- A plasma torch hangs on a folded steel box that can slide up 10 mm on a short guide rail. This part ends that slide by meeting the rail's lower end.
- Rail end: 15 × 15 mm, narrowed to about 11 mm by its ball grooves, midway between the box's side walls.
- Box: 60 mm wide outside, walls 3.04 mm, open at the back. The walls may be slotted.
- If the torch is driven into the sheet, the lifter stalls and pushes here with 2,600 N, upward on the rail and downward on the box.
- Sparks from the cut.
- 12 a year, one per machine.

The load lands at mid-span between two thin walls, so the part is a small beam: a bar of 4.76 mm S235 set on edge, 16 mm high in the direction of the push. It is 60 mm long, passes through slots in both walls, and is welded there and ground flush. The walls then carry it in bearing as well as through the weld.

With the walls' centres 57 mm apart and the rail's end spreading the load, the moment is about 33 N m. The section modulus is 4.76 × 16² / 6 = 203 mm³, which gives about 160 MPa against a yield of 235. Laid flat, the same bar would have less than a third of that modulus and would yield. It is laser cut, with no holes, and powder coated with the box.

CAD program (CadQuery, mm):

```python
"""Float stop."""

import cadquery as cq

PLATE = 4.76
FLOAT_WIDTH = 60
FLOAT_STOP = 16

result = (
    cq.Workplane("XY")
    .center(0, -FLOAT_STOP / 2)
    .box(FLOAT_WIDTH, FLOAT_STOP, PLATE, centered=(True, True, False))
)
```
